The top half of a robot puppy's rump closes over the waist lever, tail bearing and charging board. In mm: x from the middle, y backwards from the waist axis, z from the floor.

- Lower shell: seam at z 39, with a lip 0.7 thick and 0.8 high inside it on each side, from y 25.2 to 27.4.
- Waist lever: top face at z 45.5, clamped at x ±8, y 7.5 by 2 × 8 screws from below, tips at z 50.1.
- Board: top face at z 36.3, clamped at x ±7.3, y 21.5, screw tips at z 41.7. Its charge lamp, at x −3.9, y 21.1, must show.
- Hind legs: tenons 7.2 × 10, centred at y 18, z 38; leg face at x ±17.7, hook at x ±13.3.
- Tail: journal 3 across at z 47.5, open above from y 14.9 to 19.3. The 2.2 stalk rises from y 22.5, raked back 30°, and rocks 19° each way.
- Chest: overlaps the open front, 15.4 inside half-width.
- Load: 70 N on the back or a paw, or pulling on the tail.
- Yearly: 100,000.

Everything inside is laid into the lower half, so this shell works as a lid: each post or wall comes down on a piece and holds it. It is ABS, injection moulded and drawn straight up from the seam, with no slide.

Two posts of 4.2 mm press on the lever, and two cored posts reach below the seam to the board. All four take their screws from below, so none shows on the back.

A hollow block comes down over the tail's journal. The shallow grooves in its end walls have a radius of 1.6 mm, which leaves 0.2 mm of play across the journal. Behind it a slot of 7.8 × 6.3 mm lets the stalk rock.

The walls are 1.5 mm, and 1.2 mm on the round front that turns inside the chest. Round each tenon the wall is 4.2 mm thick, to grip the leg against a pull on the paw. The notches close over the tenons from above.

A 1.2 mm hole stands over the charge lamp. The skin there reaches up to z 52.8, so the hole is cut from z 41 to z 54, 13 mm long. At 10 mm it would end at z 51, 1.8 mm short of the outside, and the lamp wouldn't show.

The part in FreeCAD (millimetres):

```python
"""Upper rump shell. The waist axis stands at y = 30 here, so each y is 30 more than in the brief."""

import math

import FreeCAD as App
import Part
from FreeCAD import Vector


class Lobe:
    """A rounded body about its fullest point. Each pair runs minus, plus; a power of 2 is an ellipse, and 3 is fuller."""

    def __init__(self, at, x, y, z, full=(2, 2), ends=(2, 2), along="z"):
        self.at = Vector(*at)
        self.x = x  # how far it reaches each way
        self.y = y
        self.z = z
        self.full = full  # power of its section
        self.ends = ends  # power of its profile
        self.along = along


class Seat:
    """Where a leg's tenon goes into the torso."""

    def __init__(self, y, z, depth, pad, radius):
        self.y = y
        self.z = z
        self.depth = depth  # of the wall that grips it
        self.pad = pad  # width and height of the boss round it
        self.radius = radius  # of that boss's corners


WALL = 1.5  # head and torso
THIN = 1.2  # the round front, and the block over the tail's journal
DRAFT = 1
PLAY = 0.2  # across a moulded pivot
LIP, LIP_HEIGHT = 0.7, 0.8  # the step that lines two shells up
SHORT = 8
PILOT = 1.6
BOSS = 4.2
SEAM = 39  # height of the torso's seam
HIP = Seat(48, 38, 4.2, (13.4, 13.8), 5.7)
LEG_X, PAD_X = 20.3, 17.6
WAIST_Y = 30
TAIL_Y = 52.5
TAIL_Z = 47.5
BOARD_T = 1
RUMP = Lobe((0, 43, SEAM), (16.3, 16.3), (18.5, 17), (15.8, 15.5), (2.5, 2.15), (2.2, 2.3), "y")
WAIST_BALL = Lobe((0, WAIST_Y, SEAM), (15, 15), (15, 15), (12.2, 15), (2, 2), (2.5, 2.1))
BALL_FRONT = 26.65  # the open front's edge; the lower shell's meets the chest's posts just past the rump's swing, and stops a twist by hand
TENON = (7.2, 10)
TENON_R = 2.5
TENON_ROOT = 0.4
TENON_EAR = 1.5
RUMP_SCREWS, BELLY_SCREWS = [(-8, 37.5), (8, 37.5)], [(-7.3, 51.5), (7.3, 51.5)]  # before and behind the hips
BELLY_Z = 35.3
LAMP = (-3.9, 51.1)
LAMP_D = 1.2
THIGH_FLAT = 2.6
TAIL_JOURNAL = 3
TAIL_PEG_Y = 43
SADDLE_X, SADDLE_Y, TAIL_SLOT, TAIL_SLOT_Y = 2.9, (44.9, 49.4), (7.8, 6.3), 54.8
SADDLE_Z = TAIL_Z + 0.8  # the lever's saddle reaches over the soft journal's middle, which snaps into it
LEVER_T = 1.5
LEVER_DECK = 44
UP = Vector(0, 0, 1)
BACK = Vector(0, 1, 0)
FAR = 100


def reach(turn, power):
    return (abs(math.cos(turn)) ** power + abs(math.sin(turn)) ** power) ** (-1 / power)


def loop(points):
    curve = Part.BSplineCurve()
    curve.interpolate(Points=points, PeriodicFlag=True, Parameters=[float(i) for i in range(len(points) + 1)])
    return Part.Wire([curve.toShape()])


def lobe(form, inset=0.0, rings=12, spokes=32):
    """The lobe as one smooth loft, or the one that lies an inset under its skin."""
    x, y, z = ([r - inset for r in pair] for pair in (form.x, form.y, form.z))
    long, high = (z, y) if form.along == "z" else (y, z)
    sections = []
    for k in range(-rings, rings + 1):
        turn = k / rings * math.radians(88)
        rise, size = (reach(turn, form.ends[k > 0]) * f(turn) for f in (math.sin, math.cos))
        points = []
        for j in range(spokes):
            about = math.tau * (j / spokes + 1 / 8)
            c, s = math.cos(about), math.sin(about)
            r = size * reach(about, form.full[s > 0])
            u, v, w = r * c * x[c > 0], r * s * high[s > 0], rise * long[k > 0]
            points.append(form.at + (Vector(u, v, w) if form.along == "z" else Vector(u, w, v)))
        sections.append(loop(points))
    return Part.makeLoft(sections, True, False, False, 8)


def block(x=(-FAR, FAR), y=(-FAR, FAR), z=(-FAR, FAR)):
    return Part.makeBox(x[1] - x[0], y[1] - y[0], z[1] - z[0], Vector(x[0], y[0], z[0]))


def both(half):
    return (-half, half)


def polygon(points):
    return Part.makePolygon(points + points[:1])


def rounded(corners, radii):
    """A closed outline with an arc of the given radius at each corner; 0 leaves it sharp."""
    bends = []
    for i, (corner, radius) in enumerate(zip(corners, radii)):
        last = (corners[i - 1] - corner).normalize()
        following = (corners[(i + 1) % len(corners)] - corner).normalize()
        half = last.getAngle(following) / 2
        run = radius / math.tan(half)
        middle = corner + (last + following).normalize() * (radius / math.sin(half) - radius)
        bends.append((corner + last * run, middle, corner + following * run))
    edges = []
    for (start, middle, end), bend in zip(bends, bends[1:] + bends[:1]):
        if not start.isEqual(end, 1e-6):
            edges.append(Part.Arc(start, middle, end).toShape())
        edges.append(Part.LineSegment(end, bend[0]).toShape())
    return Part.Wire(edges)


def post(at, way, d, length, draft=DRAFT):
    """A round post or hole that starts with the diameter d and widens by its draft."""
    if draft:
        return Part.makeCone(d / 2, d / 2 + length * math.tan(math.radians(draft)), length, Vector(*at), way)
    return Part.makeCylinder(d / 2, length, Vector(*at), way)


def screw_post(tip, way):
    """A tube from its tip to the skin, cored all the way so that it leaves no sink."""
    return post(tip, way, BOSS - 0.3, 25, 0.6).cut(post(tip, way, PILOT + 0.05, 25, -0.55))


def rib(x, y, z, draft=DRAFT):
    """An upright rib or pocket that has its size at z[0] and widens toward z[1]."""
    grow = abs(z[1] - z[0]) * math.tan(math.radians(draft))
    (x0, x1), (y0, y1) = x, y
    sections = []
    for h, g in zip(z, (0, grow)):
        sections.append(polygon([Vector(x0 - g, y0 - g, h), Vector(x1 + g, y0 - g, h), Vector(x1 + g, y1 + g, h), Vector(x0 - g, y1 + g, h)]))
    return Part.makeLoft(sections, True, True)


def across(profile):
    """A side view, as y and z, drawn out through the whole width."""
    return Part.Face(polygon([Vector(-FAR, y, z) for y, z in profile])).extrude(Vector(2 * FAR, 0, 0))


def oblong_outline(seat, size, radius, x):
    """A rounded oblong about a leg's seat; its sides lean in from the seam, for draft."""
    heights = (seat.z - size[1] / 2, SEAM, seat.z + size[1] / 2)
    corners = [
        Vector(x, seat.y + s * (size[0] / 2 - abs(z - SEAM) * math.tan(math.radians(DRAFT))), z)
        for s in (1, -1)
        for z in heights[::s]
    ]
    return rounded(corners, [radius if abs(corner.z - SEAM) > 1 else 0 for corner in corners])


def oblong(seat, size, radius, x):
    """The rounded oblong between two widths x."""
    return Part.Face(oblong_outline(seat, size, radius, x[0])).extrude(Vector(x[1] - x[0], 0, 0))


def between_flanks(x):
    """All between two faces that are x from the middle at the seam, and lean in from it."""
    lean = 10 * math.tan(math.radians(0.6))
    outline = polygon([Vector(s * (x - lean * abs(k)), 0, SEAM + s * k * 10) for s in both(1) for k in (-1, 0, 1)])
    return Part.Face(outline).extrude(Vector(0, FAR, 0))


def leg_pads(seat):
    """The bosses for a pair of legs."""
    return oblong(seat, seat.pad, seat.radius, both(LEG_X)).common(between_flanks(PAD_X))


def tenon(seat, gap=0.0):
    """A left leg's tenon, flared at its root; or, with a gap, its notch in the shells."""
    size, root = [size + 2 * gap for size in TENON], LEG_X - THIGH_FLAT
    radius = TENON_R + gap
    bar = oblong(seat, size, radius, (PAD_X - seat.depth - 0.5, root - TENON_ROOT))
    flare = Part.makeLoft([
        oblong_outline(seat, size, radius, root - TENON_ROOT),
        oblong_outline(seat, [s + 2 * TENON_ROOT for s in size], radius + TENON_ROOT, root),
    ], True, True)
    return bar.fuse(flare)


def flange_rooms(seat):
    return oblong(seat, (TENON[0] + 0.4, TENON[1] + 2 * TENON_EAR + PLAY), TENON_R + 0.1, both(PAD_X))


def tenon_notches(seat):
    notch = tenon(seat, 0.04)
    return [notch, notch.mirror(Vector(0, 0, 0), Vector(1, 0, 0))]


def seam_lip(form, y, play):
    """The upper shell's rebate for the lower shell's lip along the stretch y of the seam."""
    step = lobe(form, WALL - LIP - play)
    step = step.common(block(y=(y[0] - play, y[1] + play), z=(SEAM - 1, SEAM + LIP_HEIGHT + play)))
    return step.cut(lobe(form, WALL + 0.3))


RUMP_LIP = (55.2, 57.4)


def rump_skin(inset=0.0):
    return lobe(RUMP, inset).fuse(lobe(WAIST_BALL, min(inset, THIN)))


def before_ball():
    return across([(BALL_FRONT + 0.3, SEAM - 17), (BALL_FRONT, SEAM), (BALL_FRONT + 0.3, SEAM + 17), (0, SEAM + 17), (0, SEAM - 17)])


def tail_journal(d, y):
    return post((0, y[0], TAIL_Z), BACK, d, y[1] - y[0], 0)


def rump_room():
    room = rump_skin(WALL).fuse(flange_rooms(HIP))
    flanks = block(y=(HIP.y - 6, HIP.y + 6), z=(SEAM - 9, SEAM + 9)).cut(between_flanks(PAD_X - HIP.depth))
    return room.cut(flanks)  # a thicker wall round each tenon


def make_upper_rump_shell():
    room = rump_room()
    for x, y in RUMP_SCREWS:
        room = room.cut(post((x, y, LEVER_DECK + LEVER_T), UP, BOSS, 12))
    for x, y in BELLY_SCREWS:
        room = room.cut(screw_post((x, y, BELLY_Z + BOARD_T), UP))
    saddle = rib(both(SADDLE_X), SADDLE_Y, (SADDLE_Z, TAIL_Z + 10))  # the cap of the tail's bearing, cored out
    core = rib(both(SADDLE_X - THIN), (SADDLE_Y[0] + THIN, SADDLE_Y[1] - THIN), (TAIL_Z + 10, TAIL_Z), 0.6)
    room = room.cut(saddle.cut(core))

    shell = rump_skin().fuse(leg_pads(HIP))
    below = block(z=(0, SEAM))
    for x, y in BELLY_SCREWS:
        below = below.cut(post((x, y, BELLY_Z + BOARD_T), UP, BOSS + 0.5, 5, 0))
    shell = shell.cut(below).cut(before_ball())
    shell = shell.cut(room)
    shell = shell.cut(seam_lip(RUMP, RUMP_LIP, 0.1))
    for notch in tenon_notches(HIP):
        shell = shell.cut(notch)
    shell = shell.cut(tail_journal(TAIL_JOURNAL + PLAY, (TAIL_PEG_Y, TAIL_Y - 2)))
    for x, y in RUMP_SCREWS:
        shell = shell.cut(post((x, y, LEVER_DECK), UP, PILOT, SHORT - 1, 0))
    shell = shell.cut(post((*LAMP, SEAM + 2), UP, LAMP_D, 13, 0))  # the charge lamp shines through it, so it runs out past the skin
    slot = []
    for z, grow in ((SEAM + 3, 0.3), (SEAM + 16, 0)):
        x, y = (TAIL_SLOT[0] + grow) / 2, (TAIL_SLOT[1] + grow) / 2
        corners = [Vector(i * x, TAIL_SLOT_Y + j * y, z) for i, j in ((-1, -1), (1, -1), (1, 1), (-1, 1))]
        slot.append(rounded(corners, [2.4] * 4))
    return shell.cut(Part.makeLoft(slot, True, True))


result = make_upper_rump_shell()
Part.show(result)
```
